Underside and plug-in neck of a drone's obstacle-sensing head. Datum: head centre at the underside of its circuit board; x left, y aft, z up, mm.

- Cap above: opening 1.2 inside the outline (±8.2, ±15.7), (±12.9, ±11), (±12.9, ±5.8), (±16, ±3.9), rim at z −1.9.
- Circuit board: 22 x 28.4 x 0.8, centred, with corners of radius 6.
- Screws 1.7 x 6 at (7.6, 9.4) and (−7.6, −9.4), from below through the board into the cap.
- Well in the drone's roof: 15.4 square at its floor, z −15.2, widening 1° a side to its mouth at −10.3; right rear corner cut by 2.4.
- Pedestal in the well, 9.2 x 7.2, top at −11.6. Its socket's top is at −10.9; the board's pins reach −14.9.
- Four receivers hang from the board, 5 from the centre, facing outward. Their domes, radius 2, centre on z −5.3 and reach out to 8.4.
- Emitters on top of the board must not shine on them.
- 60,000 a year.

The neck has to guide the pins, so it must enter the well first. It reaches down to z −15.1. When the pins touch the socket, it is already 0.8 mm inside the well's mouth, and a 0.6 mm chamfer helps it in. The cut corner lets it go in only one way round. An opening of 10 x 8 mm in its floor passes over the pedestal.

Each face of the neck has a window 4.2 mm wide for a receiver. The windows are open at the top, so the receivers slide down into them with the board. It also means that blades of the core can form them with 3° of draft, and the tool needs no slides.

A square rim, 20 mm outside, closes the gap under the board against stray light from the emitters. Two bosses on the rim carry the board at the screws. The piece is injection moulded in ABS, with a 1 mm plate and 1.2 mm neck walls. The plate's rear edge is set back to leave room for the gate.

The model, in build123d:

```python
"""Head base. Heights are 66.5 more than in the brief: the board's underside lies at HEAD_BOARD_Z."""

import math
from build123d import *

WALL, RIB, DRAFT = 1.2, 1.0, 1.0
SHUT_OFF = 3  # draft where steel shuts on steel
CLEAR = 2.0
HEAD_Z = 64.6
HEAD = [(8.2, -15.7), (12.9, -11), (12.9, -5.8), (16, -3.9), (16, 3.9), (12.9, 5.8), (12.9, 11), (8.2, 15.7)]
NECK = 7.6
NECK_Z = 51.4
NECK_LEAD = 0.6
HEAD_BOARD_Z = 66.5
HEAD_SCREWS = [(7.6, 9.4), (-7.6, -9.4)]
HEAD_SOCKET = (6.6, 4.6, 4.6)
HEAD_GATE = HEAD[-1][1] - WALL - 0.6  # the base's rear edge leaves room for its gate
SOCKET_RIM = 1
RECEIVER, RECEIVER_DOME, RECEIVER_AT, RECEIVER_EYE = (2.8, 5, 7), 2, 5, 61.2  # minicast, one behind a window in each face of the neck
LIGHT_RIM = 10
UP = (0, 0, 1)
CUT = Mode.SUBTRACT


def tan(angle):
    return math.tan(math.radians(angle))


def level(z):
    return Plane.XY.offset(z)


def corners(u0, u1, v0, v1):
    return [(u0, v0), (u1, v0), (u1, v1), (u0, v1)]


def around(centre, width, height):
    return corners(centre[0] - width / 2, centre[0] + width / 2, centre[1] - height / 2, centre[1] + height / 2)


def whole(half):
    """A symmetric outline from its left half."""
    return [*half, *[(-u, v) for u, v in reversed(half)]]


def inset(points, by):
    """An anticlockwise outline, moved inward."""
    moved = []
    for k, point in enumerate(points):
        here = Vector(point)
        a, b = (here - Vector(points[k - 1])).normalized(), (Vector(points[(k + 1) % len(points)]) - here).normalized()
        there = here + Vector(-a.Y - b.Y, a.X + b.X) * (by / (1 + a.dot(b)))
        moved.append((there.X, there.Y))
    return moved


def profile(plane, points, radius=0):
    with BuildSketch(plane) as sketch:
        Polygon(*points, align=None)
        if radius:
            fillet(sketch.vertices(), radius)
    return sketch.sketch


def prism(plane, points, height, draft=0, radius=0):
    """An extrusion that narrows by its draft as it leaves the plane."""
    with BuildPart() as body:
        if draft:
            shrink = abs(height) * tan(draft)
            end = profile(plane.offset(height), inset(points, shrink), radius and max(radius - shrink, 0.2))
            loft([profile(plane, points, radius), end], ruled=True)
        else:
            extrude(profile(plane, points, radius), amount=height, dir=plane.z_dir)
    return body.part.solid()


def peg(at, diameter, length, axis=UP, draft=DRAFT):
    """A round boss or core pin that narrows by its draft."""
    plane = Plane(at, z_dir=axis)
    if not draft:
        return Solid.make_cylinder(diameter / 2, length, plane)
    return Solid.make_cone(diameter / 2, diameter / 2 - length * tan(draft), length, plane)


def spun(shape, count, start=0):
    return [shape.rotate(Axis.Z, start + 360 * k / count) for k in range(count)]


def neck_plan(grow=0):
    """The head's neck; one cut corner keys it."""
    return inset([(-NECK, -NECK), (NECK, -NECK), (NECK, NECK), (2.4 - NECK, NECK), (-NECK, NECK - 2.4)], -grow)


def socket_plan(grow=0):
    return inset(around((0, 0), *HEAD_SOCKET[:2]), -grow)


def receiver_windows(grow=0):
    """Open to the top, so that the receivers slide down into them."""
    half, sill, reach = RECEIVER_DOME + 0.1 + grow, RECEIVER_EYE - RECEIVER_DOME - 0.2, RECEIVER_AT + RECEIVER[0] / 2 + RECEIVER_DOME + 0.1
    return spun(prism(level(sill), corners(RECEIVER_AT, reach + grow, -half, half), HEAD_BOARD_Z - sill, -SHUT_OFF), 4)


floor = HEAD_Z + RIB
with BuildPart() as base:
    add(prism(level(HEAD_Z), inset(whole(HEAD), WALL + 0.12), RIB, 0, 0.4))
    add(prism(level(HEAD_Z), corners(-20, 20, HEAD_GATE, 20), RIB), mode=CUT)
    add(prism(level(HEAD_Z + 0.2), neck_plan(0.2), NECK_Z - HEAD_Z - 0.2, 0.6, 1.3))
    chamfer(base.faces().sort_by(Axis.Z)[0].edges(), NECK_LEAD)
    # A rim under the board shuts the receivers off from the emitters' light
    add(prism(level(floor - 0.2), around((0, 0), 2 * LIGHT_RIM, 2 * LIGHT_RIM), HEAD_BOARD_Z - floor + 0.2, 0, 2))
    add(prism(level(floor), around((0, 0), 2 * (LIGHT_RIM - RIB), 2 * (LIGHT_RIM - RIB)), 2, 0, 1), mode=CUT)
    add([peg((*at, floor - 0.2), 4.4, HEAD_BOARD_Z - floor + 0.2, draft=0) for at in HEAD_SCREWS])
    add([prism(level(floor + 0.1), neck_plan(0.2 - WALL), NECK_Z + WALL - floor - 0.1, 0.6, 0.5), *receiver_windows()], mode=CUT)
    add(prism(level(NECK_Z - 1), socket_plan(SOCKET_RIM + 0.7), 3, 0, 0.5), mode=CUT)
    add([peg((*at, HEAD_Z - 1), CLEAR, 4, draft=0) for at in HEAD_SCREWS], mode=CUT)

result = base.part
```
